A ship model that must carry its weight low needs about 6 kg of fixed ballast, which also serves as the floor for its batteries and electronics. It lies on the hull's inside bottom, flat for about 95 mm across, between bulkheads 613 mm apart, and may be 20 mm high. From its centre, x along the boat, it anchors three M4 studs at x = -116, 0 and 116 on the centre line, each pulled with about 1 kN to hold 7.8 kg of batteries, and eight M4 pillars at x = ±153 and ±268, y = ±32; bilge water may reach it, and one is needed a year.

The piece has to be heavy and hold threads, which points to mild steel; lead would be denser but would not hold the studs. A stock bar of 90 × 15 mm fits the flat of the bottom, and 584 mm of it weighs 584 × 90 × 15 × 7.85 × 10⁻⁶ = 6.2 kg. Sawing to length is the only shaping, and it leaves 29 mm in all between the bulkheads.

The eleven M4 holes are blind, with 9.5 mm of thread. The drill's point ends about 12.6 mm down, so the face that is glued to the hull stays whole and no stud can press on the wood. Paint keeps off rust, with the threads masked.

The model, in CadQuery:

```python
"""Keel plate."""

import math
import cadquery as cq

FLOOR_L = 584
FLOOR_W = 90
FLOOR_T = 15
FLOOR_THREAD = 8
STRAP_STUDS = (-116, 0, 116)
TRAY_X = (-219, 219)
FAR_PILLARS, NEAR_PILLARS = ([(x, y) for y in (-32, 32)] for x in (-49, 66))  # under the deck, and under the hatch


def tapped(d, depth):
    """A blind thread, with the tap drill three pitches deeper."""
    pitch = {3: 0.5, 4: 0.7, 5: 0.8}[d]
    drill_r = (d - pitch) / 2
    drill_depth = depth + 3 * pitch
    point = drill_r / math.tan(math.radians(59))
    return (
        cq.Workplane("XZ")
        .polyline([
            (0, 0),
            (d / 2, 0),
            (d / 2, -depth),
            (drill_r, -depth),
            (drill_r, -drill_depth),
            (0, -drill_depth - point),
        ])
        .close()
        .revolve(360, (0, 0, 0), (0, 1, 0))
        .val()
    )


FLOOR_HOLES = [(x, 0) for x in STRAP_STUDS] + [(t - math.copysign(1, t) * x, y) for t in TRAY_X for x, y in FAR_PILLARS + NEAR_PILLARS]

thread = tapped(4, FLOOR_THREAD + 1.5)
holes = (
    cq.Workplane("XY", origin=(0, 0, FLOOR_T))
    .pushPoints(FLOOR_HOLES)
    .eachpoint(lambda loc: thread.moved(loc), True)
)

plate = cq.Workplane("XY").box(FLOOR_L, FLOOR_W, FLOOR_T, centered=(True, True, False)).cut(holes)

result = plate
```
